- Joins one leg of a pool robot's carrying handle to the outside of its body wall, left or right.
- Datum: centre of the seat on the wall, axis square to the wall.
- Handle leg: axis 17 mm out from the wall, at right angles to the datum axis. Its spigot is 25.6 mm in diameter and 30 mm long; the shoulder, 28 mm in diameter, stands 50 mm from the datum axis.
- Wall: four 7 mm dowels stand 3.7 mm proud of it on a 9.5 mm radius, one in line with the leg, the rest at 90° steps. Each has a pilot for a 3.5 mm screw, driven from outside.
- Trough: under the socket the body rises round it in a trough 33.6 mm in diameter, whose edges lie 9.5 mm below the datum axis and which reaches 35 mm out from the wall.
- A soft plug closes the outer end and adds 4 mm.
- A moving track begins 43 mm from the wall.
- Load: 75 N straight up, 106 mm along the leg, which rises at 41°.
- The hollow handle must flood and drain here. Pool water, full sun.
- 100,000 a year.

Two directions meet here: screws go in square to the wall, and the handle enters along it. So the socket is a barrel, 33 mm across and 36 mm long, with an arm at right angles. ASA stands the sun, and injection moulding needs only one slide, for the arm's bore.

The arm is about 31 mm across over a bore that tapers from 26.1 mm, which leaves a thin gap for adhesive. Where it leaves the barrel, the load bends it with 75 × 67.5 = 5.1 N·m; over a section modulus of 1,720 mm³ that is 3 MPa.

The barrel's floor is 6.5 mm thick, because 4 mm deep pockets for the dowels are sunk into it and the screw heads bear on the rest. The dowels do not bottom, so the screws clamp the floor to the wall.

Four 3 mm holes and shallow grooves in the seat let the handle flood and drain. The hole pattern is symmetrical about the arm, so one mould serves left and right.

The model, in CadQuery:

```python
"""Handle socket. A barrel along z, screwed to the body, with an arm along x that takes the handle."""

import math
import cadquery as cq

SKIN = 2.5
CLEAR = 3.9
HANDLE_D = 28
HANDLE_Y = 123
SOCKET_D, SOCKET_Y, SOCKET_ARM, SOCKET_ARM_D = 33, (106, 142), 50, 31
SPIGOT_D = 25.6
SOCKET_FLOOR = 6.5
SOCKET_SCREW = 9.5
BACKER_DOWEL, BACKER_DOWELS, DOWEL_PLAY = (7, 4), 4, 0.25  # diameter, depth of the socket's pocket


def polar(radius, degrees):
    return (radius * math.cos(math.radians(degrees)), radius * math.sin(math.radians(degrees)))


def evenly(count):
    return [360 * k / count for k in range(count)]


DOWELS = [polar(SOCKET_SCREW, a) for a in evenly(BACKER_DOWELS)]

length, middle, r = SOCKET_Y[1] - SOCKET_Y[0], HANDLE_Y - SOCKET_Y[0], SOCKET_D / 2

socket_room = (
    cq.Workplane("XY", origin=(0, 0, length))
    .circle((SOCKET_D - 2 * SKIN - 0.6) / 2)
    .extrude(SOCKET_FLOOR - length, taper=0.5)
)
socket_bore = (
    cq.Workplane("YZ", origin=(SOCKET_ARM, 0, middle))
    .circle((SPIGOT_D + 0.5) / 2)
    .extrude(-SOCKET_ARM, taper=0.4)
    .cut(cq.Workplane("XY").circle((SOCKET_D - SKIN) / 2).extrude(SOCKET_FLOOR))
)

arm = (
    cq.Workplane("XZ", origin=(0, 0, middle))
    .polyline([
        (0, 0),
        (0, SOCKET_ARM_D / 2 + 0.4),
        (SOCKET_ARM - 4, SOCKET_ARM_D / 2),
        (SOCKET_ARM, HANDLE_D / 2 + 0.3),
        (SOCKET_ARM, 0),
    ])
    .close()
    .revolve(360, (0, 0), (1, 0))
)
socket = (
    cq.Workplane("XZ")
    .polyline([(0, 0), (r - 0.3, 0), (r, middle), (r - 0.3, length), (0, length)])
    .close()
    .revolve(360, (0, 0), (0, 1))
    .union(arm)
    .cut(socket_room)
    .cut(socket_bore)
)

floor = cq.Workplane("XY", origin=(0, 0, SOCKET_FLOOR))
screws = floor.pushPoints(DOWELS).circle(CLEAR / 2).extrude(-SOCKET_FLOOR, taper=1)
pockets = (
    cq.Workplane("XY")
    .pushPoints([(0, 0), *DOWELS])
    .circle((BACKER_DOWEL[0] + DOWEL_PLAY) / 2)
    .extrude(BACKER_DOWEL[1], taper=0.5)
)
socket = socket.cut(screws).cut(pockets)

# the handle floods and drains here
drains = floor.polarArray(11.3, 45, 360, 4).circle(3 / 2).extrude(-SOCKET_FLOOR, taper=1)
grooves = (
    cq.Workplane("XY")
    .polarArray((9.5 + r + 1) / 2, 45, 360, 4)
    .rect(r + 1 - 9.5, 2 * 1.7)
    .extrude(0.8, taper=3)
)
socket = socket.cut(drains).cut(grooves)

result = socket
```
